- Closes the aisle end of a power module and lets 3.6 l/s of warm air out. No opening should pass a 5 mm ball.
- Datum: x mid-width, y front face, z underside; mm. It fits between side walls at x ±24.45, floor z 0.8 and cover z 39.2. A ledge of the left wall lies under the cover from y 8.5, out to x −22.25. A lip of the floor, up to z 7.5, stands inside the right wall from y 1.6, with its inner face at x 23.65.
- 3 mm rivets: floor x/y ±14/5.5, left wall y/z 4.8/17. Cover screw M3, x/y 10.2/6.4.
- Handle: M3 screws at x/z −4.7/5, −4.7/35; 80 N pull.
- Mains inlet: cut-out 20×27.5 at x/z 12.8/17, under a flange 24×31.
- Lamp: 3.8 hole, 19.5/34.8. Cord strap: 4.6 hole, −10.6/17.4; 30 N.
- Latch leaf, 0.5 thick, lies on the left wall, mid-height z 30, and swings 6 inward here. It is fitted from the front; its foot is 14.2 high.
- A tongue 0.8 thick passes at x −10.2 to −4.7, z 26.6. Right behind the panel it turns up into a foot, which the handle's upper screw holds.
- 50,000 a year.

Everything here is a hole or a flange, which suits 0.8 mm galvanised steel from a progressive die. Flanges fold back onto floor, left wall and cover, so the handle's pull loads the rivets in shear. The handle's screws sit 4.2 mm from the floor and the cover, so the sheet between screw and flange stays short.

The air gets what area is left: 23 hexagons, 4.4 mm across flats on a 5.3 mm pitch, with 0.9 mm webs. Some are clipped, 1.2 mm short of the inlet's cut-out for one. Together they open about 350 mm², of which the inlet's flange and the tongue's foot cover about 30. The latch's window adds about 100, so 3.6 l/s leaves at about 8.5 m/s.

The latch's window is 14.7 mm high, to pass the leaf's foot, and 7.45 mm wide for its swing. That leaves 7 mm beside the resting leaf, which breaks the 5 mm rule. It is the price of the leaf's swing.

The top flange is cut back to 7.4 mm beside an ear, whose drawn collar takes the cover's screw.

The model, in CadQuery:

```python
"""Front panel."""

import math

import cadquery as cq

W = 50.5
H = 40
T, R = 0.8, 0.8  # sheet, inside bend radius
BEND = T + R
RELIEF = BEND + T / 2  # a cut beside a flange reaches so far from the corner
INNER = W / 2 - T  # inside of the side walls
TOP = H - T  # underside of the cover
PLAY, RIVET_PLAY = 0.2, 0.1
EAR_W = 8
PANEL_SCREW = (10.2, 6.4)
M3 = 3
M3_CLEAR = 3.3
COLLAR_H = 1
HEX_AF, HEX_PITCH, HEX_ROW = 4.4, 5.3, 4.6
VENT_X, VENT_Z = -15.9, 35.8  # the top left vent
VENT_ROWS = [(0, 1, 4, 5), (0, 1), (0, 1, 2, 3), (0, 1, 2), (0, 2, 3), (-1, 0, 1, 2), (0, 1, 3)]
VENT_RIGHT, VENT_TOP = 1.6, 36.6  # vents stop short of the inlet, the top bend and the latch's window
FLANGE_L, TOP_FLANGE_L, SIDE_FLANGE_TOP, FOOT_X = 10.5, 7.4, 21.5, 22.4
SIDE_RIVET, PANEL_RIVET_D = (4.8, 17), 3
FLOOR_RIVETS = [(-14, 5.5), (14, 5.5)]
WINDOW_X, WINDOW_TOP = -17, 36.2
INLET_AT = (12.8, 17)
INLET_CUT = (20, 27.5)
LAMP_AT, LAMP_HOLE = (19.5, 34.8), 3.8
HANDLE_X = -4.7
HANDLE_Z = (5, 35)
TONGUE_X = (-10.2, -4.7)
TONGUE_Z = 26.6
ANCHOR_AT = (VENT_X + HEX_PITCH, VENT_Z - 4 * HEX_ROW)
ANCHOR_HOLE = 4.6


def span(x, y, z):
    """A block between pairs of limits."""
    return cq.Workplane(origin=(x[0], y[0], z[0])).box(
        x[1] - x[0], y[1] - y[0], z[1] - z[0], centered=False
    )


def front_holes(places, d):
    return cq.Workplane("XZ").pushPoints(places).circle(d / 2).extrude(-T)


def hexagons(places):
    r = HEX_AF / math.sqrt(3)
    corners = [
        (r * math.cos(math.radians(a)), r * math.sin(math.radians(a)))
        for a in range(30, 390, 60)
    ]
    return cq.Sketch().push(places).polygon(corners + corners[:1])


# the front with its top and bottom flanges
panel = (
    span((-INNER, INNER), (0, FLANGE_L), (T, TOP))
    .edges("|X and <Y")
    .fillet(BEND)
    .cut(
        span((-INNER, INNER), (T, FLANGE_L), (2 * T, TOP - T))
        .edges("|X and <Y")
        .fillet(R)
    )
)

# the top flange, trimmed beside its ear
ear = (
    span(
        (PANEL_SCREW[0] - EAR_W / 2 - 1, PANEL_SCREW[0] + EAR_W / 2 + 1),
        (FLANGE_L - 2 * EAR_W, FLANGE_L),
        (TOP - T, TOP),
    )
    .edges("|Z")
    .fillet(2)
)
panel = panel.cut(
    span((-W / 2, W / 2), (TOP_FLANGE_L, TOP_FLANGE_L + FLANGE_L), (TOP - T, TOP)).cut(ear)
)

# corner reliefs
panel = (
    panel.cut(span((INNER - T, INNER), (0, FLANGE_L), (TOP - RELIEF, TOP)))
    .cut(span((FOOT_X, INNER), (0, FLANGE_L), (0, T + RELIEF)))
    .cut(span((-INNER, RELIEF - INNER), (0, FLANGE_L), (0, SIDE_FLANGE_TOP)))
)

# the side flange
side_z = (T + RELIEF, SIDE_FLANGE_TOP)
side_flange = (
    span((-INNER, RELIEF - INNER), (0, FLANGE_L), side_z)
    .edges("|Z and <X and <Y")
    .fillet(BEND)
    .cut(
        span((T - INNER, RELIEF - INNER), (T, FLANGE_L), side_z)
        .edges("|Z and <X and <Y")
        .fillet(R)
    )
)
panel = panel.union(side_flange)

# the latch's window
panel = panel.cut(span((-INNER, WINDOW_X), (0, T), (SIDE_FLANGE_TOP, WINDOW_TOP)))

# vents
vent_places = [
    (VENT_X + (i + j % 2 / 2) * HEX_PITCH, VENT_Z - j * HEX_ROW)
    for j, row in enumerate(VENT_ROWS)
    for i in row
]
vents = (
    cq.Workplane("XZ")
    .placeSketch(hexagons(vent_places))
    .extrude(-T)
    .cut(span((-W / 2, W / 2), (0, T), (VENT_TOP, H)))
    .cut(span((VENT_RIGHT, W / 2), (0, T), (0, INLET_AT[1] + INLET_CUT[1] / 2)))
    .cut(span((-W / 2, WINDOW_X + T), (0, T), (SIDE_FLANGE_TOP, H)))
)
panel = panel.cut(vents)

# the tongue's slot and the inlet
tongue_bottom = TONGUE_Z - T / 2 - PLAY / 2
panel = panel.cut(span(TONGUE_X, (0, T), (tongue_bottom, tongue_bottom + BEND + PLAY / 2)))
inlet = (
    cq.Workplane("XZ")
    .center(*INLET_AT)
    .rect(*INLET_CUT)
    .extrude(-T)
    .edges("|Y")
    .fillet(2)
)
panel = panel.cut(inlet)

panel = (
    panel.cut(front_holes([(HANDLE_X, z) for z in HANDLE_Z], M3_CLEAR))
    .cut(front_holes([LAMP_AT], LAMP_HOLE))
    .cut(front_holes([ANCHOR_AT], ANCHOR_HOLE))
)

# rivet holes in the side and bottom flanges
rivet_r = (PANEL_RIVET_D + RIVET_PLAY) / 2
panel = panel.cut(
    cq.Workplane("YZ", origin=(-W / 2, 0, 0)).center(*SIDE_RIVET).circle(rivet_r).extrude(2 * T)
).cut(cq.Workplane("XY").pushPoints(FLOOR_RIVETS).circle(rivet_r).extrude(2 * T))

# Drawn and tapped M3 for 3.6 pitches, in the sheet that lies under the cover
screw = cq.Workplane("XY", origin=(*PANEL_SCREW, TOP))
panel = panel.union(screw.circle((M3 + T) / 2).extrude(-(T + COLLAR_H))).cut(
    screw.circle(M3 / 2).extrude(-(T + COLLAR_H))
)

result = panel
```
